We need a support that lies across the floor of a welded steel robot body, 250 mm wide inside. Three go into each robot, 300 a year, and one design must serve all three places.

Take the middle of the support as datum, x along the robot and y across. A battery tray and an electronics plate rest on it, 15 mm above the floor. M4 screws from above hold the tray at y = 0 and ±60 mm, and the plate at ±60 mm. The row lies 7 mm in front of the centre line or 7 mm behind it; the middle support has both. Screw tips reach up to 6.5 mm below the seat, and nobody can hold a nut from underneath.

The middle support bears the most: half of a 2.5 kg battery and half of the electronics plate, which weighs about 1.1 kg with its units. Allow five times that for knocks, about 90 N. The body is washed and powder coated after welding.

The seat must be 15 mm up, hold threads and join a thin floor. A channel with its legs down does all three: 36 mm wide, 15 mm high and 250 mm long, laser-cut and bent from 1.5 mm DC01, which welds to the floor along both legs. The 90 N hardly stresses it.

Sheet of 1.5 mm holds only two pitches of an M4 thread, so six 5.4 mm holes take self-clinching nuts. Both rows are cut in every piece, and nuts are pressed only where that place needs them. The 36 mm width leaves the 7.9 mm nut bodies about 3.5 mm clear of the bends. Under the web, 13.5 mm of height leaves room for the screw tips.

Once welded in, the channel closes off a space against the floor. Six 18 mm windows in the web let wash water and powder in and out. They lie on top, so the body must be turned upside down after the wash to drain, before it is coated.

The model, in CadQuery:

```python
"""Cross member."""

import cadquery as cq

HULL_Y = 127
SIDE_T = 2
INNER_Y = HULL_Y - SIDE_T
MEMBER_W = 36
MEMBER_H = 15
MEMBER_T = 1.5
MEMBER_HOLE_X, MEMBER_HOLE_Y, MEMBER_WINDOW, MEMBER_WINDOW_YS = 7, 60, 18, (30, 82, 106)
BEND_R = 2  # inner bend radius
CLINCH = {3: (4.2, 6.3, 1.5), 4: (5.4, 7.9, 2)}  # self-clinching nuts: hole, body, height


def bar(width, height, radius):
    """A bar along the member, standing on z = 0, with its upper long edges rounded."""
    return (
        cq.Workplane("XY")
        .box(width, 2 * INNER_Y, height, centered=(True, True, False))
        .edges("|Y and >Z")
        .fillet(radius)
    )


member = (
    bar(MEMBER_W, MEMBER_H, BEND_R + MEMBER_T)
    .cut(bar(MEMBER_W - 2 * MEMBER_T, MEMBER_H - MEMBER_T, BEND_R))
    .faces(">Z")
    .workplane(origin=(0, 0, 0))
    .rarray(2 * MEMBER_HOLE_X, MEMBER_HOLE_Y, 2, 3)
    .hole(CLINCH[4][0])
    .faces(">Z")
    .workplane(origin=(0, 0, 0))
    .pushPoints([(0, s * y) for s in (-1, 1) for y in MEMBER_WINDOW_YS])
    .hole(MEMBER_WINDOW)
)

result = member
```
